In a hand exoskeleton that measures finger bend, this link joins a slider on the back of the hand to a saddle on the finger. It serves index and little fingers. Forty are needed a year.

Interfaces, measured from the rear ball's centre along the straight line to the front ball:
- Each end screws into a ball link: M2 × 0.4 thread, 9 mm deep, shank 4 mm across, 18 mm from ball centre to shank end.
- Ball centres 75 mm apart on the index finger, 73 mm on the little finger, set by screwing.
- With the fist closed, a fixed plate's corner lies 12 mm along and 11.5 mm outside the line. Rod and link must pass outside it.
- The knuckle lies 30 to 33 mm along and reaches up to 16 mm outside the line.

Load: 2.8 N along the line between the balls, either way. Used indoors, near skin.

The knuckle lies across the direct line, so the link has to be an arch. The plate's corner sets how steeply it starts. Seen from the rear ball the corner stands at 44°, and the link's shank needs 2 mm beside its axis. Legs at 52.5° pass with about 0.5 mm to spare, which makes one bend of 105°.

With 11 mm legs and a 29 mm bend radius, the balls stand 75 mm apart when the links are screwed on by 5 mm, and 73 mm apart at 7 mm. One rod therefore serves both fingers. The arch is 29 to 30 mm deep and clears the knuckle by more than 10 mm.

Stainless 304 wire of 2 mm takes the M2 thread directly and does not rust near skin. The thread is 8.5 mm long and is cut before bending. Its core is the weakest section: at the 75 mm setting, 2.8 N × 17 mm / 0.34 mm³ = 140 MPa, against a yield of about 200 MPa.

The model, in build123d:

```python
"""Short finger rod.

The origin is on the wire's axis at the crown of the arch, not at the rear ball. Z runs parallel to the line
between the balls, toward the front one; -Y points outward, away from that line.
"""

from build123d import *

LONG_PHALANX = 35
SHORT_PHALANX = 29
PROXIMAL = {"index": SHORT_PHALANX, "middle": LONG_PHALANX, "ring": LONG_PHALANX, "little": SHORT_PHALANX}
ROD_D = 2
ROD_LEG = 11
ROD_BEND, LONG_ROD_R, SHORT_ROD_R = 105, 32, 29
ROD_BEND_R = {finger: LONG_ROD_R if length == LONG_PHALANX else SHORT_ROD_R for finger, length in PROXIMAL.items()}
THUMB_ROD_L = 15


def point(place, x=0, y=0, z=0):
    return (place * Pos(x, y, z)).position


def rod_ends(digit, more=0):
    """Both ends of a rod, drawn out by more; each looks back along its leg."""
    if digit == "thumb":
        return [Rot(X=turn) * Pos(Z=-THUMB_ROD_L / 2 - more) for turn in (0, 180)]
    bend = Pos(Y=ROD_BEND_R[digit])
    return [bend * Rot(X=lean) * bend.inverse() * Rot(X=turn) * Pos(Z=-ROD_LEG - more) for lean, turn in ((ROD_BEND / 2, 0), (-ROD_BEND / 2, 180))]


finger = "index"

back, front = rod_ends(finger)
with BuildPart() as part:
    with BuildLine() as path:
        first = Line(back.position, point(back, z=ROD_LEG))
        last = Line(point(front, z=ROD_LEG), front.position)
        ThreePointArc(first @ 1, (0, 0, 0), last @ 0)
    with BuildSketch(Plane(back)):
        Circle(ROD_D / 2)
    sweep(path=path.line)
    chamfer([edge for face in part.faces().filter_by(GeomType.PLANE) for edge in face.edges()], 0.3)

result = part.part
```
